A small refractor's two front lenses need a mount that also shades them from dew and stray light.

- Tube behind: 70 mm outside diameter, square end. The cell closes it and is carried by it alone.
- Lenses: both 73 mm across, with flat rims 2.2 mm wide. From the rear: flint, 8 mm thick at its edge and bulging 0.8 mm rearward; spacer, 1.2 mm; crown, 2.5 mm at its edge and bulging 3.8 mm forward.
- Retainer: a ring 13 mm long and 73.7 mm across, cemented in front of the crown.
- All the glass inside the flat rims stays clear.
- Both lenses must share one axis closely, and must not be pinched at -10 °C.
- Dew is normal, rain is not. 100,000 a year, so assembly must be quick.

One ABS moulding serves as tube socket, lens seat and dew shield, all formed along the axis. It sleeves the tube by 10 mm and is cemented there. A shoulder with a 68.6 mm opening carries the flint on its flat rim.

A drafted bore would set the two glasses about 0.1 mm apart sideways, since each would rest at a different depth. Six ribs without draft avoid that: leaned over and tapped, both lenses settle on the same two. The ribs leave 0.3 mm of play. Cooling from 20 to -10 °C uses about 73 × 82 × 10⁻⁶ × 30 = 0.18 mm of it. Ramps at the front of the ribs lead the glass in.

The shield has a 2 mm wall, reaches about 80 mm ahead of the glass, and is 90 mm across at its mouth. It is a separate skin round the lens seat, with a gap between, so that the two don't merge into a wall thick enough to sink. The tube socket is still too thick: it grows from 2.2 mm at its rear edge to 3.7 mm at the shoulder, and may sink there. Before the mould is cut, the step round its outside must move from 3 to 10 mm ahead of the rear edge, which leaves about 2.4 mm.

The model, in CadQuery:

```python
"""Lens cell. Z runs forward along the axis, and the tube's front end is at z = 101."""

import math

import cadquery as cq

DRAFT = 0.6
PLAY = 0.2
TUBE_D = 70
TUBE_ENDS = (-24.5, 101)
CELL_ENDS, NECK_R, SHIELD_R = (91, 200.5), 38.9, 44
APERTURE, LENS_D, LENS_SEAT, FLINT_EDGE, SPACER_T, CROWN_EDGE = 68.6, 73, 103, 8, 1.2, 2.5
RING_D = 73.7
RING_L = 13
LENS_PLAY = 0.3
LENS_RIBS = 6
TUBE_R = TUBE_D / 2
RING_AT = LENS_SEAT + FLINT_EDGE + SPACER_T + CROWN_EDGE


def lean(depth, angle=DRAFT):
    return depth * math.tan(math.radians(angle))


def outline(corners):
    """A polygon sketch; a third number rounds that corner."""
    points = [c[:2] for c in corners]
    s = cq.Sketch().polygon(points + points[:1])
    for x, y, r in (c for c in corners if len(c) == 3):
        s = s.reset().vertices(cq.selectors.NearestToPointSelector((x, y, 0))).fillet(r)
    return s.reset()


def turned(corners, angle=360):
    """Revolves (radius, height) corners about the Z axis."""
    return cq.Workplane("XZ").placeSketch(outline(corners)).revolve(angle, (0, 0, 0), (0, 1, 0))


rear, front = CELL_ENDS
seat, bore, top, rib = TUBE_R + PLAY, (RING_D + PLAY) / 2, RING_AT + RING_L, (LENS_D + LENS_PLAY) / 2
cell = turned([(seat + lean(10), rear), (NECK_R - 1.4, rear, 0.6), (NECK_R - 1.3, rear + 3), (NECK_R - 0.1, rear + 3, 0.4), (NECK_R, 103.5, 7), (SHIELD_R, 111.5, 6),
               (SHIELD_R + lean(90), front), (SHIELD_R + lean(90) - 2, front), (SHIELD_R - 2, 112.5), (NECK_R + 0.5, 108.4), (NECK_R + 0.3, top), (bore + 1.2, top),
               (bore - lean(2), top - 2), (bore - lean(top - LENS_SEAT), LENS_SEAT), (APERTURE / 2, LENS_SEAT), (APERTURE / 2, TUBE_ENDS[1]), (seat, TUBE_ENDS[1])])

# ribs with a ramp; both glasses are settled against the same two, on one axis
land = turned([(rib, LENS_SEAT), (bore + 0.5, LENS_SEAT), (bore + 0.5, RING_AT + 4), (rib, RING_AT)], 4)
for k in range(LENS_RIBS):
    cell = cell.union(land.rotate((0, 0, 0), (0, 0, 1), (k + 0.5) * 360 / LENS_RIBS))

result = cell
```
